At the end of a robot arm, this housing joins the wrist body to the bearing of the tool flange and holds the fixed ring of the last reducer. Along the tool axis from the bend axis, the body ends at Z 35 with a 70 mm pilot up to Z 38.5; the reducer ring, 70 x 7.5 mm with twelve M3 screws on a 62 mm circle, backs onto Z 50; the 40 x 65 x 10 mm bearing lies at Z 84 to 94, under a clamping ring held by four M4 screws at (±38.5, ±22) that run through to the body, and an M5 x 0.5 switch stands at (38.5, 0). Three M4 x 8 button screws sit in the side toward +Y, at Z 61, X ±33 and at Z 77, X -28, with their heads sunk. The head swings between two faces 80 mm apart, passes 120 N m of bending and 48 N m of torque, and 200 are needed a year.

Pilot, reducer ring and bearing must share one axis, so this is a turned piece. Aluminium 6061-T6 keeps the end of the arm light.

One 70 mm bore, from Z 35 to 50, takes both the body's pilot and the reducer ring, and so centres one on the other. Between reducer and bearing the bore narrows to 55 mm, which leaves a shoulder for each.

The bearing's pocket is 9.85 mm deep. The outer ring stands 0.15 mm proud, and the clamping ring presses on it rather than on the head.

The outside swells to 114 mm in the middle. Two flats bring the width to 78 mm, which clears each face by 1 mm. The screw holes are drilled from both ends, as they are almost 59 mm long.

The part in CadQuery (millimetres):

```python
"""Wrist head."""

import cadquery as cq


def both_sides(*points):
    """The points, then their mirror images across X in reverse order."""
    return [*points, *[(x, -y, *rest) for x, y, *rest in reversed(points) if y]]


LEAD_IN = 0.6
PITCH = {3: 0.5, 4: 0.7, 5: 0.8, 6: 1, 8: 1.25, 10: 1.5, 12: 1.75}
NIP = 0.15  # a clamped bearing ring stands so far out of its seat
WRIST = (90, 78)
WRIST_FRONT = 35
WRIST_SIDE = WRIST[1] / 2
HEAD_SIDE_SCREWS, HEAD_SIDE_SEAT = [*both_sides((61, 33)), (77, -28)], WRIST_SIDE - 2.3
HEAD_SCREWS = both_sides((38.5, 22), (-38.5, 22))
FLANGE_SET_OUTSIDE, FLANGE_SET_PCD, FLANGE_SEAT = 70, 62, 50
FLANGE_BEARING_OUTSIDE, FLANGE_BEARING_WIDTH = 65, 10
HEAD_RADIUS = 57
HEAD_END = 94
TOOL_FACE = 112
FLANGE_SWITCH_AT = (38.5, 0)
FLANGE_BACK = HEAD_END - FLANGE_BEARING_WIDTH

seat_radius = FLANGE_SET_OUTSIDE / 2
bearing_radius = FLANGE_BEARING_OUTSIDE / 2

# The lathe profile (r, z), with a chamfer on each square outside corner
HEAD_PROFILE = [
    (27.5, FLANGE_SEAT + LEAD_IN), (27.5 + LEAD_IN, FLANGE_SEAT),
    (seat_radius, FLANGE_SEAT),
    (seat_radius, WRIST_FRONT + LEAD_IN), (seat_radius + LEAD_IN, WRIST_FRONT),
    (53, WRIST_FRONT), (HEAD_RADIUS, 52), (HEAD_RADIUS, 80), (50, HEAD_END - NIP),
    (bearing_radius + LEAD_IN, HEAD_END - NIP), (bearing_radius, HEAD_END - NIP - LEAD_IN),
    (bearing_radius, FLANGE_BACK),
    (27.5 + LEAD_IN, FLANGE_BACK), (27.5, FLANGE_BACK - LEAD_IN),
]

piece = (
    cq.Workplane("XZ")
    .polyline(HEAD_PROFILE)
    .close()
    .revolve(360, (0, 0), (0, 1))
    .intersect(cq.Workplane("XY").box(140, WRIST[1], TOOL_FACE, centered=(True, True, False)))
)

# Flange set screws: M3 taps up from the seat, each with its core drill's run-on
seat = cq.Workplane("XY", origin=(0, 0, FLANGE_SEAT))
for d, depth in ((3, 10), (3 - PITCH[3], 10 + 3 * PITCH[3])):
    piece = piece.cut(seat.polarArray(FLANGE_SET_PCD / 2, 0, 360, 12).circle(d / 2).extrude(depth))

# Head screws, right through
front = cq.Workplane("XY", origin=(0, 0, WRIST_FRONT))
piece = piece.cut(front.pushPoints(HEAD_SCREWS).circle(4.5 / 2).extrude(HEAD_END - WRIST_FRONT))

# Flange switch: a drilled hole from the front meets a fine M5 thread from the end
piece = piece.cut(front.pushPoints([FLANGE_SWITCH_AT]).circle(4.5 / 2).extrude(40))
piece = piece.cut(
    cq.Workplane("XY", origin=(0, 0, HEAD_END)).pushPoints([FLANGE_SWITCH_AT]).circle(5 / 2).extrude(-19)
)

# Side screws (z, x): spot faces, then M4 taps with their run-on
for level, d, depth in (
    (WRIST_SIDE, 8, WRIST_SIDE - HEAD_SIDE_SEAT),
    (HEAD_SIDE_SEAT, 4, 9.5),
    (HEAD_SIDE_SEAT, 4 - PITCH[4], 9.5 + 3 * PITCH[4]),
):
    side = cq.Workplane("ZX", origin=(0, level, 0))
    piece = piece.cut(side.pushPoints(HEAD_SIDE_SCREWS).circle(d / 2).extrude(-depth))

result = piece
```
